When a magnetized rotor is pulled off its twelve-pole core, a fluxmeter should read all poles together. Design the winding that picks this up; it carries only milliamperes. The magnetizing pulse induces up to 190 V per turn in it, and the electronics behind can take no more than 250 V.

Heights count from the flange's top. The core stands from 13.5 to 31.5, with twelve slots 4.2 mm wide, at 15 degrees from x and every 30, and roots at radius 17.3. An 800 V winding fills them from radius 19.5 outward and goes in afterwards.

The ends go down 3.3 mm holes at x -12 and -6, y -20, into a channel below. There two pins at height -12.5 have solder cups that open toward the rear at y -25, 3 mm deep and 0.6 mm wide. We build 60 a year.

The electronics allow one turn: two would bring 380 V. A single turn can still link every pole if it runs as a wave, over the top of one tooth and under the next, so the alternating fluxes add up.

It lies at the slot roots, centred on radius 18. There it goes in first and stays 1.1 mm below the 800 V winding. Since that winding is so close, the wire is 0.4 mm copper with triple insulation, 0.6 mm over all, and doesn't rely on enamel alone. A thicker conductor would gain nothing at milliamperes.

The wave is open at the tooth at -120 degrees, the one nearest to the two holes. From the slots on either side of it the ends crank down through the flange, bend forward in the channel and enter the solder cups. The winding is laid by hand.

The part in build123d (millimetres):

```python
"""Sense winding. One wave through all twelve slots, open at the tooth between its ends."""

from math import cos, radians, sin
from build123d import *

UP = (Align.CENTER, Align.CENTER, Align.MIN)


def polar(r, angle):
    return r * cos(radians(angle)), r * sin(radians(angle))


POLES = 12
HEAD_H = 37
POLE_PITCH = 360 / POLES
CORE_Z = 13.5
LAYER_H = 6
CORE_H = 3 * LAYER_H
SENSE_R, SENSE_BUILD, SENSE_W, SENSE_END = 18, 0.8, 0.8, 1.6
SENSE_LEAD = 0.6
SENSE_TOOTH = -120
SENSE_TAILS = [(-12, -20), (-6, -20)]
CRANK_LOW, CRANK_HIGH, CRANK_R = 2, 8.5, 3
PIN_L = 18
PIN_OUT = 8
PIN_CUP = 3
FLANGE_W = 70
SENSOR_Z = -12.5


def ring(inner, outer, z, height):
    with BuildPart(mode=Mode.PRIVATE) as tube, Locations((0, 0, z)):
        Cylinder(outer, height, align=UP)
        Hole(inner)
    return tube.part


def tooth_room(r, build, width, z, height):
    """What a winding leaves free round the tooth on the x axis."""
    with BuildPart(mode=Mode.PRIVATE) as rooms:
        add(ring(r - build, r + build, z, height))
        with PolarLocations(r, POLES, POLE_PITCH / 2):
            Box(3 * build, width, HEAD_H, align=UP, mode=Mode.SUBTRACT)
    return rooms.solids().sort_by(Axis.X)[-1]


def wire(d, *points):
    """A round wire that starts downward and bends at each point."""
    with BuildPart(mode=Mode.PRIVATE) as lead:
        with BuildLine():
            FilletPolyline(*points, radius=CRANK_R)
        with BuildSketch(Plane(origin=points[0])):
            Circle(d / 2)
        sweep()
    return lead.part


def crank(r, angle, tail):
    """A winding's end, from its slot into its hole in the flange."""
    return [(*polar(r, angle), CORE_Z), (*polar(r, angle), CRANK_HIGH), (*tail, CRANK_LOW)]


FLUX_PINS = [Pos(x, PIN_L - PIN_OUT - FLANGE_W / 2, SENSOR_Z) * Rot(X=90) for x, _ in SENSE_TAILS]

window = tooth_room(SENSE_R, SENSE_BUILD, SENSE_W, CORE_Z, CORE_H + SENSE_END)
with BuildPart() as winding:
    add(ring(SENSE_R - SENSE_BUILD / 2, SENSE_R + SENSE_BUILD / 2, CORE_Z - SENSE_END, CORE_H + 2 * SENSE_END))
    for z, start, count in ((0, 0, POLES // 2), (-SENSE_END, POLE_PITCH, POLES // 2), (-SENSE_END, 0, 1)):
        with Locations((0, 0, z)), PolarLocations(0, count, SENSE_TOOTH + start):
            add(window, mode=Mode.SUBTRACT)
    for side, tail, pin in zip((-1, 1), SENSE_TAILS, FLUX_PINS):
        add(wire(SENSE_LEAD, *crank(SENSE_R, SENSE_TOOTH + side * POLE_PITCH / 2, tail), (*tail, SENSOR_Z), (pin * Pos(Z=PIN_CUP)).position))

result = winding.part
```
